This part joins a 2 kW servo motor to the customer's machine and holds the shaft's front bearing and oil seal. Measured rearward from the mounting face, the machine takes a 95 h7 pilot 3 mm high and a 100 mm square flange with four M8 screws on a 115 mm circle, heads behind; the 30 × 45 × 7 seal lies from -3 to 4 mm, a circlip 38.6 mm across turns just ahead of the bearing, and the 62 × 16 mm bearing lies from 6 to 22 mm. An 80 mm clamping ring with three M5 threads at radius 35.2 (90°, 210°, 330°) bears on the bearing's rear, and the motor frame starts at 18 mm with a 90 mm bore and M4 threads at (±28.5, ±44.7). The bearing brings 995 N radially and 196 N of thrust, the frame 15.9 N m; it runs near 120 °C, sealed to IP65, and 6,000 are needed a year.

Three fits share one axis here: pilot, bearing and frame. A casting turned at both ends gives them cheaply. The flange is 10 mm thick and the bearing hub is heavy, so I pour A356 by gravity; pores from pressure casting would open into the seats. It needs 2° of draft and 1 mm of stock.

The bearing seat stops at 21.8 mm, 0.2 short of the bearing's rear, so the ring clamps the bearing and not the hub. Ahead of the bearing a relief clears the circlip and leaves a shoulder 3.5 mm wide for the outer ring. The M5 heads sink in 14.5 mm counterbores, with room for sealing washers.

A 5 mm spigot enters the frame, with a groove that squeezes a 1.5 mm O-ring by a fifth. The neck behind the flange is fluted round each M8 head. Three cored pockets thin the metal round the hub to a wall of nearly 4 mm.

CAD program (build123d, mm):

```python
"""Front bracket."""

import functools
import math
from build123d import *

POURED_STOCK = 1
LEAD_IN = 0.5  # chamfer of spigots, seats and shaft ends
EDGE_BREAK = 0.25  # chamfer of the cut edges that a hand meets
CLEAR = {2: 2.2, 2.5: 2.8, 3: 3.4, 4: 4.5, 5: 5.5}  # clearance holes


def polar(radius, angle):
    return radius * math.cos(math.radians(angle)), radius * math.sin(math.radians(angle))


def circle_of(radius, count, start=0):
    return [polar(radius, start + k * 360 / count) for k in range(count)]


def corners(x, y):
    return [(x, y), (-x, y), (-x, -y), (x, -y)]


FLANGE, FLANGE_T, FLANGE_TRIM, FLANGE_CORNER_R, FLANGE_DRAFT = 100, 10, 135, 4, 2
PILOT_D, PILOT_H, PILOT_FIT = 95, 3, 0.02  # h7
MOUNT_D, MOUNT_CIRCLE = 9, 115
MOUNT_HOLES = circle_of(MOUNT_CIRCLE / 2, 4, 45)
FRAME_AT = 18
BODY_TOP, BODY_SIDE, BODY_CROWN = 49.5, 49.8, 2.2
BAND, FLUTE_R, BAND_EDGE_R = 32, 8.7, 1
FRAME_SCREWS = corners(28.5, 44.7)
FRAME_SCREW_BORE, FRAME_SCREW_SEAT = 8.4, 6
SPIGOT_L = 5
SPIGOT_FIT = 0.04
RING_GROOVE_W, RING_GROOVE_DEEP, RING_GROOVE_FROM = 2.15, 1.18, 1
STATOR_D = 90
OIL_SEAL = (30, 45, 7)
FRONT_BEARING, FRONT_BEARING_AT = (30, 62, 16), 6  # 6206
RETAINER_SCREWS = circle_of(35.2, 3, 90)
RETAINER_BORE, RETAINER_SEAT = 14.5, 3.5
RETAINER_AT = FRONT_BEARING_AT + FRONT_BEARING[2]


def spigot(d, root, way):
    """Contour of a spigot, from its tip to the face that it stands on; way is +1 to the rear."""
    r, tip = (d - SPIGOT_FIT) / 2, root + way * SPIGOT_L
    return [(r - LEAD_IN, tip), (r, tip - way * LEAD_IN), (r, root)]


def ring_groove(d, root, way):
    """Root radius and both flanks of a spigot's O-ring groove."""
    return (d - SPIGOT_FIT) / 2 - RING_GROOVE_DEEP, *sorted((root + way * RING_GROOVE_FROM, root + way * (RING_GROOVE_FROM + RING_GROOVE_W)))


def seat(d, mouth, floor, lead=LEAD_IN):
    """Contour of a bore or of a shaft's seat (negative lead), from its chamfered mouth inward."""
    return [(d / 2 + lead, mouth), (d / 2, mouth + math.copysign(lead, floor - mouth)), (d / 2, floor)]


def half_section(points):
    with BuildSketch(Plane.XZ) as sketch:
        Polygon(*points, align=None)
    return sketch.sketch


def outside_of(contour, way):
    """What turning takes off: all that lies outside the contour and before its first point."""
    (r0, z0), (r1, z1) = contour[0], contour[-1]
    return half_section([(0, z0), *contour, (FLANGE, z1), (FLANGE, z0 + 5 * way), (0, z0 + 5 * way)])


def inside_of(contour):
    """What boring takes out."""
    return half_section([(0, contour[0][1]), *contour, (0, contour[-1][1])])


def groove_section(root, z0, z1):
    return half_section([(root, z0), (root + 3, z0), (root + 3, z1), (root, z1)])


def ring_section(outer, inner):
    with BuildSketch() as sketch:
        Circle(outer / 2)
        Circle(inner / 2, mode=Mode.SUBTRACT)
    return sketch.sketch


def facing_front(points, z):
    return [Location((x, y, z), (180, 0, 0)) for x, y in points]


def face_outline(part, z):
    """The outer edge of the flat face at z."""
    return part.faces().filter_by(Plane.XY).filter_by_position(Axis.Z, z - 0.01, z + 0.01).sort_by(SortBy.AREA)[-1].outer_wire()


def mouths(part, d, z):
    """The rims at z of all holes of one diameter."""
    return part.edges().filter_by(GeomType.CIRCLE).filter_by_position(Axis.Z, z - 0.01, z + 0.01).filter_by(lambda edge: abs(2 * edge.radius - d) < 0.01)


def body_section(top=BODY_TOP, side=BODY_SIDE, bands=(BAND, BAND), side_edge_r=BAND_EDGE_R):
    edge, (wide, high) = side - BODY_CROWN, bands
    with BuildSketch() as sketch:
        with BuildLine():
            for s in (1, -1):
                ThreePointArc((s * edge, -s * high), (s * side, 0), (s * edge, s * high))
                Polyline([(s * x, s * y) for x, y in [(edge, high), (wide, high), (wide, top), (-wide, top), (-wide, high), (-edge, high)]])
        make_face()
        fillet([v for v in sketch.vertices() if abs(v.X) < wide + 1 and abs(v.Y) < high + 1], FLUTE_R)
        fillet([v for v in sketch.vertices() if abs(v.Y) > top - 1], BAND_EDGE_R)
        fillet([v for v in sketch.vertices() if abs(v.X) > edge - 1], side_edge_r)
    return sketch.sketch


HUB_FACE = RETAINER_AT - 0.2  # the retainer bears on the bearing's ring
FRONT_PILOT = [*seat(PILOT_D - PILOT_FIT, -PILOT_H, 0, -LEAD_IN)]
FRONT_SEAL_SEAT = seat(OIL_SEAL[1], -PILOT_H, OIL_SEAL[2] - PILOT_H)
FRONT_BEARING_SEAT = [*seat(FRONT_BEARING[1], HUB_FACE, FRONT_BEARING_AT), (27.5, FRONT_BEARING_AT), (27.5, 5.3), (21, 5.3), (21, 3)]
FRONT_SPIGOT, FRONT_GROOVE = spigot(STATOR_D, FRAME_AT, 1), ring_groove(STATOR_D, FRAME_AT, 1)
FRONT_RECESS = [(41, FRAME_AT + SPIGOT_L + 1), (41, HUB_FACE)]
POCKET_R, POCKET_W, POCKET_FLOOR, POCKET_FROM = 38, 6.6, 11, 14


def hub_pocket(top):
    """A pocket round the bearing hub, between two retainer screws."""
    with BuildPart() as pocket:
        with BuildSketch(Plane.XY.offset(top)) as mouth:
            Polygon((0, 0), polar(FLANGE, POCKET_FROM), polar(FLANGE, 120 - POCKET_FROM), align=None)
            add(ring_section(2 * POCKET_R + POCKET_W, 2 * POCKET_R - POCKET_W), mode=Mode.INTERSECT)
            fillet(mouth.vertices(), 2.6)
        extrude(amount=top - POCKET_FLOOR, dir=(0, 0, -1), taper=2.5)
        fillet(pocket.edges().group_by(Axis.Z)[0], 1.5)
    return pocket.part


def flange_section():
    with BuildSketch() as sketch:
        Rectangle(FLANGE, FLANGE)
        Circle(FLANGE_TRIM / 2, mode=Mode.INTERSECT)
        fillet(sketch.vertices(), FLANGE_CORNER_R)
    return sketch.sketch


@functools.cache
def front_bracket_casting():
    front, tip, floor = -PILOT_H - POURED_STOCK, FRAME_AT + SPIGOT_L + POURED_STOCK, FRONT_BEARING_AT + POURED_STOCK
    with BuildPart() as part:
        extrude(Pos(0, 0, FLANGE_T) * flange_section(), -FLANGE_T - POURED_STOCK, taper=FLANGE_DRAFT)
        extrude(Pos(0, 0, FLANGE_T) * body_section(FLANGE / 2, BODY_SIDE), FRAME_AT - FLANGE_T + POURED_STOCK, taper=FLANGE_DRAFT)
        revolve(half_section([(0, front), (48.2, front), (48.3, -2), (49.3, -POURED_STOCK), (49.3, 0), (47, FRAME_AT + POURED_STOCK), (46, FRAME_AT + 2), (45.8, tip), (0, tip)]), Axis.Z)
        revolve(inside_of([(40.4, tip), (40.3, HUB_FACE + POURED_STOCK), (30.2, HUB_FACE + POURED_STOCK), (29.5, floor + 2), (27.5, floor),
                           (21.5, floor), (20, floor - 1.5), (19.9, 3.5), (21.7, front)]), Axis.Z, mode=Mode.SUBTRACT)
        with PolarLocations(0, len(RETAINER_SCREWS), 90):
            add(hub_pocket(tip), mode=Mode.SUBTRACT)
    return part.part


with BuildPart() as part:
    add(front_bracket_casting())
    revolve(outside_of(FRONT_PILOT, -1), Axis.Z, mode=Mode.SUBTRACT)
    revolve(outside_of(FRONT_SPIGOT, 1), Axis.Z, mode=Mode.SUBTRACT)
    revolve(groove_section(*FRONT_GROOVE), Axis.Z, mode=Mode.SUBTRACT)
    for contour in (FRONT_RECESS, FRONT_SEAL_SEAT, FRONT_BEARING_SEAT):
        revolve(inside_of(contour), Axis.Z, mode=Mode.SUBTRACT)
    chamfer(face_outline(part, 0).edges(), EDGE_BREAK)
    with Locations(MOUNT_HOLES):
        Hole(MOUNT_D / 2)
    with Locations(facing_front(RETAINER_SCREWS, -PILOT_H)):
        CounterBoreHole(CLEAR[5] / 2, RETAINER_BORE / 2, PILOT_H + RETAINER_SEAT)
    with Locations(facing_front(FRAME_SCREWS, 0)):
        CounterBoreHole(CLEAR[4] / 2, FRAME_SCREW_BORE / 2, FRAME_SCREW_SEAT)
    for d, z in ((MOUNT_D, 0), (MOUNT_D, FLANGE_T), (FRAME_SCREW_BORE, 0), (RETAINER_BORE, -PILOT_H)):
        chamfer(mouths(part, d, z), EDGE_BREAK)

result = part.part
```
